A gearmotor turns a load deck through a toothed slewing ring; I need the pinion between them. Heights run upward from the motor's mounting face.

The motor's shaft is 20 mm with a 6 × 6 × 20 key. Its shoulder is at 11 and its end at 34.5, with an M8 thread in it. The ring has 120 outside teeth of module 4, from 22 to 42, and its axis is 276 from the shaft. The deck's underside passes over everything at 47. Below, the shaft comes up through a 50 mm hole in a plate whose top is at 12.

Peak torque at the deck is 450 N m, in both directions. Open grease, indoors. One per vehicle, 200 vehicles a year.

With a centre distance of 276, the pinion has 2 × 276 / 4 − 120 = 18 teeth, just enough to avoid undercut at 20°. The tooth force is 450 / 0.24 = 1875 N. Over a 20 mm face that bends the root with about 1875 / (20 × 4 × 0.31) = 76 MPa.

Height is the tight part. A screw and washer on top of the teeth would reach 48.4 and hit the deck. I sink them in a 28 mm recess, 7 deep, where washer and button head take 6.4. The top then stays at 42, 5 under the deck.

A 36 mm hub, 11 long, reaches down to the shaft's shoulder, 1 mm inside the plate's hole. It also gives the key its full length in the bore. At peak torque the key's flat side carries 6.75 kN / (14 × 2.5) = 193 MPa.

It is turned from 42CrMo4, broached, hobbed and hardened, and then the bore is ground.

The model, in FreeCAD:

```python
"""Turn pinion. Its z is the height above the floor; the motor's mounting face is at z = 230."""

import math
import FreeCAD as App
import Part
from FreeCAD import Vector

DECK_TOP = 304
GEAR_W = 20
BACKLASH = 0.15
THREAD_CHAMFER = 3.7  # for corners where a thread runs out; this pinion has none
TURN_MODULE = 4
PINION_TEETH = 18
RING_TEETH_Z = 252
PINION_BORE, PINION_HUB_H, PINION_SINK = 20, 11, 7
KEYS = {25: (8, 7, 4, 3.3), 20: (6, 6, 3.5, 2.8)}  # DIN 6885 by shaft: width, height, depth in shaft and hub
LEAD_IN = 0.6
SIDES = (1, -1)


def polar(r, degrees):
    return r * math.cos(math.radians(degrees)), r * math.sin(math.radians(degrees))


def lathe_outline(outside, inside=(), bevel=LEAD_IN, thread_ends=()):
    """Half section (r, z), anticlockwise, from steps (diameter, z0, z1) listed upward; each outside corner gets a lead-in.
    thread_ends: the corners (diameter, z) where a trapezoidal thread runs out."""
    rise = [(d / 2, z) for d, *ends in outside for z in ends]
    fall = [(d / 2, z) for d, *ends in inside or [(0, rise[0][1], rise[-1][1])] for z in ends][::-1]
    corners, points = [Vector(r, z, 0) for r, z in rise + fall], []
    for a, p, b in zip(corners[-1:] + corners, corners, corners[1:] + corners[:1]):
        size = THREAD_CHAMFER if (2 * p.x, p.y) in thread_ends else min(bevel, 0.45 * (p - a).Length, 0.45 * (b - p).Length)
        broken = p.x > 0 and (p - a).cross(b - p).z > 0
        points += [p + (q - p).normalize() * size for q in (a, b)] if broken else [p]
    return [(p.x, p.y) for p, after in zip(points, points[1:] + points[:1]) if p != after]


def half_section(points):
    corners = [Vector(r, 0, z) for r, z in points]
    return Part.Face(Part.makePolygon(corners + corners[:1]))


def gear_outline(module, teeth, over=0):
    """Involute teeth of 20 degrees, the first on +x; over: how far they run on past a turned blank."""
    pitch_r = module * teeth / 2
    base, tip, root, blend = pitch_r * math.cos(math.radians(20)), pitch_r + module + over, pitch_r - 1.25 * module, (0.4 if teeth < 25 else 0.3) * module

    def half(r):  # half a tooth's angle at radius r
        involute = lambda a: math.tan(a) - a
        return math.degrees((math.pi * module - 2 * BACKLASH) / (4 * pitch_r) + involute(math.radians(20)) - involute(math.acos(min(base / r, 1))))

    low = root + blend
    flank = [(r, half(r)) for r in (low + (tip - low) * k / 5 for k in range(6))]
    foot = half(low) + math.degrees(blend / root)
    edges = []
    for k in range(teeth):
        at = lambda r, a: Vector(*polar(r, a + 360 * k / teeth), 0)
        for s in SIDES:
            curve = Part.BSplineCurve()
            curve.interpolate([at(r, s * a) for r, a in flank])
            edges.append(curve.toShape())
            edges.append(Part.Arc(at(low, s * half(low)), at(root + 0.35 * blend, s * (half(low) + 0.35 * (foot - half(low)))), at(root, s * foot)).toShape())
        edges.append(Part.Arc(at(tip, -half(tip)), at(tip, 0), at(tip, half(tip))).toShape())
        edges.append(Part.Arc(at(root, foot), at(root, 180 / teeth), at(root, 360 / teeth - foot)).toShape())
    return Part.Face(Part.Wire(Part.sortEdges(edges)[0]))


def hub_keyway(shaft, height):
    width, depth = KEYS[shaft][0], KEYS[shaft][3]
    return Part.makeBox(shaft / 2 + depth, width, height, Vector(0, -width / 2, 0))


PINION_Z, PINION_TOP = RING_TEETH_Z - PINION_HUB_H, RING_TEETH_Z + GEAR_W
PINION_SEAT, PINION_SINK_D, PINION_HUB_D = PINION_TOP - PINION_SINK, 28, 36
PINION_BLANK = lathe_outline([(PINION_HUB_D, PINION_Z, RING_TEETH_Z), (TURN_MODULE * (PINION_TEETH + 2), RING_TEETH_Z, PINION_TOP)],
                             [(PINION_BORE, PINION_Z, PINION_SEAT), (PINION_SINK_D, PINION_SEAT, PINION_TOP)])

pinion = half_section(PINION_BLANK).revolve(Vector(0, 0, 0), Vector(0, 0, 1), 360)
pinion.rotate(Vector(0, 0, 0), Vector(0, 0, 1), 180 / PINION_TEETH)  # puts the seam in a gap between two teeth
pinion = pinion.common(gear_outline(TURN_MODULE, PINION_TEETH, 0.2).extrude(Vector(0, 0, DECK_TOP)))
pinion = pinion.cut(hub_keyway(PINION_BORE, PINION_TOP))

result = pinion
Part.show(result)
```
